To measure a motor's angle, a round magnet of 6 mm diameter and 2.5 mm length, magnetised across, must turn with the motor's 5 mm rear shaft at up to 3,000 rpm. With the shaft's end as datum, the magnet's outer face has to stand 2.7 mm beyond it, facing a sensor; 0.7 mm back from the end, the shaft disappears into a brake's 9.6 mm bore. The carrier must not draw the magnet's field away from the sensor, and works at up to about 90 °C. Production is 5,000 a year.

Steel would lead the field away from the sensor, so the carrier has to be non-magnetic. Brass is, it turns quickly, and it does not creep at 90 °C as a plastic might.

The hub is a plain sleeve, 8 mm in diameter and 7 mm long. That diameter leaves 0.8 mm all round in the brake's bore, so the hub can reach into it and hold 4.3 mm of shaft.

The front seat is 6.05 mm wide and 2.5 mm deep, so the magnet ends flush and has a thin film of glue round it. Behind it, the 5 mm bore takes the shaft, also bonded, which saves a set screw and its unbalance. Both bores are cut in one chucking, so the magnet turns true in front of the sensor. Chamfers of 0.3 mm at both mouths lead the parts in.

The part in build123d (millimetres):

```python
"""Magnet hub.

z = 0 is the front face, flush with the magnet's outer face, and +z runs towards the motor; the shaft's end lies at z = 2.7.
"""

from build123d import *

LEAD_IN = 0.3
SHAFT_D = 5
HUB_D = 8
HUB_L = 7
SENSOR_MAGNET = (6, 2.5)


def steps(*stages, start=0):
    """Half section of a stepped round: (diameter, length) after one another along z."""
    points, z = [(0, start)], start
    for d, length in stages:
        points += [(d / 2, z), (d / 2, z + length)]
        z += length
    with BuildSketch(Plane.XZ) as section:
        Polygon(*points, (0, z), align=None)
    return section.sketch


def rims(piece, *places):
    """The circular edges at each (diameter, z)."""
    circles = piece.edges().filter_by(GeomType.CIRCLE)
    return [e for e in circles for d, z in places if abs(2 * e.radius - d) < 1e-3 and abs(e.arc_center.Z - z) < 1e-3]


magnet_d, magnet_l = SENSOR_MAGNET
with BuildPart() as hub:
    revolve(steps((HUB_D, HUB_L)), Axis.Z)
    revolve(steps((magnet_d + 0.05, magnet_l), (SHAFT_D, HUB_L - magnet_l)), Axis.Z, mode=Mode.SUBTRACT)
    chamfer(rims(hub, (magnet_d + 0.05, 0), (SHAFT_D, HUB_L)), LEAD_IN)

result = hub.part
```
